The right arm (seen from the front, so on the wearer's left) of a pair of cheap plastic eyeglasses runs from the hinge to behind the ear. Measure from the hinge pivot: x outboard, y back, z up. The pivots are 125.8 mm apart.

- The front's flat stop face is at y -3.5, reaching to x 7 and about 3.5 mm above and below the pivot.
- A steel hinge half must be held in the arm. Its base is 4.6 mm long in y, spans z -2.45 to 1.37 and ends at x 3.2. Behind it a tongue, z -1.5 to 0.7, is 2.6 mm long in y and widens to 4.4 between x 4.1 and its end at x 5.

Heads are 130 to 150 mm wide above the ears, which sit about 100 mm behind the pivot. The grip should stay below 1.5 N, and a 2 N outward pull there must leave no bend. The case limits you to y 140 and z -45. It may get 70 °C in a car. We build 200,000 pairs a year.

Polycarbonate stands the heat and can be moulded with its ear bend, directly round the hinge half. The tongue's wide end then locks it in, with 1.9 mm of plastic outside it.

The arm is 6.8 mm high and 4.4 thick at the hinge, where the pocket weakens it. About 10 mm³ of section modulus remains, so 2 N at 100 mm gives about 20 MPa against a yield near 60. Further back it slims to about 3.4 mm, so that it flexes on the head. It bows inward and stands about 7.5 mm inboard of the pivot at the ear, 111 mm from its partner, and so grips even the narrowest head. The widest pushes each arm out (150 - 111) / 2 = 19.5 mm. The arm, averaging about 19 mm⁴, gives 100³ / (3 × 2,350 × 19) = 7.5 mm per newton, which alone would mean 2.6 N. The front bows too: half of it is 60 mm long with about 50 mm⁴, lens included, and adds 110² × 60 / (2,350 × 50) = 6.2 mm per newton at the ear. Together that makes about 1.4 N, so close under the limit that it should be measured on the first pairs.

From about y 80 it curves down behind the ear and ends in a paddle nearly 8 mm wide, which spreads the pressure. The front end is cut square at y -3.5 as the opening stop. Long edges are rounded 1.6 mm for the skin. That thins the lip under the hinge base to nothing at its inner edge, a weak spot I accept.

The model, in FreeCAD:

```python
"""Right temple."""

import FreeCAD as App
import Part
from FreeCAD import Vector

EYE_X, EYE_Z = 35.4, 23
SET_BACK = 3.5
KNUCKLE_R = 1.8
KNUCKLE_T = 1.5
UPPER_EAR = 0.6
LOWER_EAR = 1.7
SLOT_FLOOR, SLOT_PLAY = 2.4, 0.015  # the play belongs to the hinge's joint, and here only adds to the height of its base
TEMPLE_BASE = [(0, KNUCKLE_R), (1.6, 2.3), (3.2, 2.3)]
TEMPLE_FOOT = [(SLOT_FLOOR, 1.3), (4.1, 1.3), (4.1, 2.2), (5, 2.2)]
FOOT_TOP, FOOT_T = 0.7, 2.2  # the temple's foot is a low tongue, which leaves a full rail of plastic above and below it
FOOT_R, FOOT_EDGE_R = 0.3, 0.25
TEMPLE_SIDE = [(-SET_BACK, 3.4), (15, 1.5), (45, -2.9), (70, -6.9), (82, -9.6), (92, -13.2), (102, -18.3), (115, -25.6), (125, -31.5),
               (129.2, -34.6), (129.4, -38), (126, -40), (121.5, -38.6), (110, -30.6), (99, -22.6), (89, -16.5), (80, -13.2),
               (70, -11.2), (45, -8.3), (15, -5.1), (-SET_BACK, -3.4)]
TEMPLE_PLAN = [(-5, 2.5, 6.9), (5, 2.5, 6.9), (24, 3.3, 6.8), (45, 3.3, 6.7), (62, 2.2, 5.6), (82, -1.5, 1.9), (101, -7.8, -4.2), (132, -19.4, -15.1)]
TEMPLE_EDGE_R = 1.6
SLOT_HEIGHT = KNUCKLE_T + SLOT_PLAY
EAR_TOP = SLOT_HEIGHT - KNUCKLE_T / 2 + UPPER_EAR


def both_sides(half):
    return [(x, -y) for x, y in half] + half[::-1]


def spline(points):
    curve = Part.BSplineCurve()
    curve.interpolate(points)
    return curve.toShape()


def line(start, end):
    return Part.LineSegment(start, end).toShape()


def extrude_both(edges, reach):
    face = Part.Face(Part.Wire(edges))
    return face.extrude(reach).fuse(face.extrude(reach * -1))


def prism_down(outline, top, height):
    points = [Vector(x, y, top) for x, y in outline]
    return Part.Face(Part.makePolygon(points + points[:1])).extrude(Vector(0, 0, -height))


def is_upright(edge):
    return abs(edge.Vertexes[0].Z - edge.Vertexes[-1].Z) > 0.01


def temple_body():
    """The side outline, cut to the bow of the plan and rounded along both edges."""
    outline = [Vector(0, y, z) for y, z in TEMPLE_SIDE]
    side = extrude_both([spline(outline), line(outline[-1], outline[0])], Vector(EYE_X, 0, 0))
    inner = [Vector(x, y, 0) for y, x, _ in TEMPLE_PLAN]
    outer = [Vector(x, y, 0) for y, _, x in TEMPLE_PLAN]
    plan = extrude_both(
        [spline(inner), line(inner[-1], outer[-1]), spline(outer), line(outer[0], inner[0])],
        Vector(0, 0, 2 * EYE_Z),
    )
    body = side.common(plan)
    long_edges = sorted(body.Edges, key=lambda e: e.Length)[-2:]
    return body.makeFillet(TEMPLE_EDGE_R, long_edges)


def temple_hinge_blank():
    """A base with a waisted foot."""
    foot = prism_down(both_sides(TEMPLE_FOOT), FOOT_TOP, FOOT_T)
    foot = foot.makeFillet(FOOT_R, [e for e in foot.Edges if is_upright(e)])
    foot = foot.makeFillet(FOOT_EDGE_R, [e for e in foot.Edges if not is_upright(e)])
    base = prism_down(both_sides(TEMPLE_BASE), EAR_TOP, UPPER_EAR + SLOT_HEIGHT + LOWER_EAR)
    back = TEMPLE_BASE[-1][0]
    base = base.makeFillet(FOOT_R, [e for e in base.Edges if is_upright(e) and e.Vertexes[0].X > back - 0.01])
    return base.fuse(foot)


def make_right_temple():
    return temple_body().cut(temple_hinge_blank())


result = make_right_temple()
Part.show(result)
```
